Please design the iron of a two-pole cage rotor, 7.5 kW at 2,900 rpm and 25 Nm. It turns inside a stator of 106 mm bore and 150 mm length that has 30 slots; keep an air gap of 0.5 mm. It is pressed onto a shaft seat of 42.06 mm.

An aluminium cage will be poured into it by gravity afterwards, and needs at least 2,000 mm² of conductor section in total, spread evenly around the rotor. The molten metal must stay inside, and the outside has to be finished true to the bore. The motor should start smoothly and without a whine. Yearly need: 3,000.

The field in the iron alternates, so the core is a stack of 0.5 mm M400-50A sheets, stamped and interlocked, 150 mm long. The outside is 105 mm, which leaves the 0.5 mm gap, and the 42 mm bore is 0.06 mm tight on the shaft.

There are 26 slots, a number that differs from the stator's 30. Each has about 88 mm², together 2,290 mm². They widen outward so that the teeth between them stay about 5 mm wide from root to tip and carry the flux evenly.

The slots are closed by a 1 mm bridge. It keeps the poured aluminium in, and the outside can be ground without touching the bars. Along its length the stack twists by 12°, one stator slot, so that no bar passes a slot opening all at once; that evens out the torque.

The model, in build123d:

```python
"""Rotor core."""

from functools import cache
from build123d import *

STATOR_BORE = 106
CORE_L = 150
AIR_GAP = 0.5
SLOTS = 30
BARS = 26
BAR = [(33.5, -1.5, 1), (51.5, -3.6, 2.5), (51.5, 3.6, 2.5), (33.5, 1.5, 1)]
SKEW = 360 / SLOTS
ROTOR_BORE = 42
CUT = Mode.SUBTRACT


def outline(points):
    with BuildSketch() as sketch:
        corners = [p[:2] for p in points]
        area = sum(a[0] * b[1] - a[1] * b[0] for a, b in zip(corners, corners[1:] + corners[:1]))
        Polygon(*(corners if area > 0 else corners[::-1]), align=None)
        for u, v, radius in (p for p in points if len(p) == 3):
            fillet(sketch.vertices().sort_by_distance((u, v, 0))[0], radius)
    return sketch.sketch


def revolved(points):
    with BuildPart() as body:
        with BuildSketch(Plane.XZ):
            add(outline(points))
        revolve(axis=Axis.Z)
    return body.part


def ring_section(r0, r1, z0, z1, flare=0):
    return [(r0, z0), (r1, z0), (r1 + flare, z1), (r0, z1)]


def ring(*sizes):
    return revolved(ring_section(*sizes))


def at_angles(shape, angles):
    return [shape.rotate(Axis.Z, a) for a in angles]


@cache
def rotor_bars():
    """Skewed by one slot of the stator."""
    bar = Solid.extrude_linear_with_rotation(outline(BAR).face(), (0, 0, 0), (0, 0, CORE_L), SKEW)
    return at_angles(bar, [k * 360 / BARS for k in range(BARS)])


with BuildPart() as core:
    add(ring(ROTOR_BORE / 2, STATOR_BORE / 2 - AIR_GAP, 0, CORE_L))
    add(rotor_bars(), mode=CUT)

result = core.part
```
